Two belts lift the ends of a beam in a water tank, and only the right one is driven. This shaft, at the bottom under water, passes the drive to the left one.

From the shaft's middle, each side is alike. The shaft runs in acetal bushes with 6.1 mm bores, in a foot that spans 270 to 298. Between the bushes sits a pulley with a 6 H7 bore and an M3 set screw at 288.5. The tank's wall comes within 300. The belts move 51 mm a turn, and the left one needs up to 30 N. Its end of the beam should lag by no more than 0.2 mm. One turn a second is the top speed. We make 100 scanners a year, with one shaft each.

30 N on a belt that moves 51 mm a turn is 0.24 Nm. Strength is no issue at about 6 MPa; twist is what counts. Over the 577 between set screws, a 5.98 mm steel shaft winds up by 244 × 577 / (75,000 × 125) = 0.015 rad, or 0.12 mm at the belt. That meets the limit.

I make it from 316 bar, for the water, sawn to 596 and ground to 5.98. It slides into the pulleys and has 0.12 of play in the bushes. It ends flush with the feet, 2 mm short of the wall's nearest approach.

Two flats, 5 long and 0.5 deep, lie under the set screws on the same side. They stop the pulleys from slipping, and keep the screws' burrs below the surface when the shaft is drawn out. The ends are chamfered by 0.3.

The part in CadQuery (millimetres):

```python
"""Low shaft."""

import cadquery as cq

pulley_screw = 7.5
shaft_d = 5.98
flat_r = 2.5
column_x = 284
z_belt_x = -3
foot_w = 28
z_hub_x = column_x + z_belt_x + pulley_screw
low_shaft = (-column_x - foot_w / 2, column_x + foot_w / 2), (-z_hub_x, z_hub_x)


def shaft(ends, flats):
    part = (
        cq.Workplane("XY", origin=(0, 0, ends[0]))
        .circle(shaft_d / 2)
        .extrude(ends[1] - ends[0])
        .edges("%CIRCLE")
        .chamfer(0.3)
    )
    for z in flats:
        pocket = cq.Workplane("XY").box(shaft_d - flat_r, shaft_d, 5, centered=(False, True, True))
        part = part.cut(pocket.translate((flat_r, 0, z)))
    return part


result = shaft(*low_shaft)
```
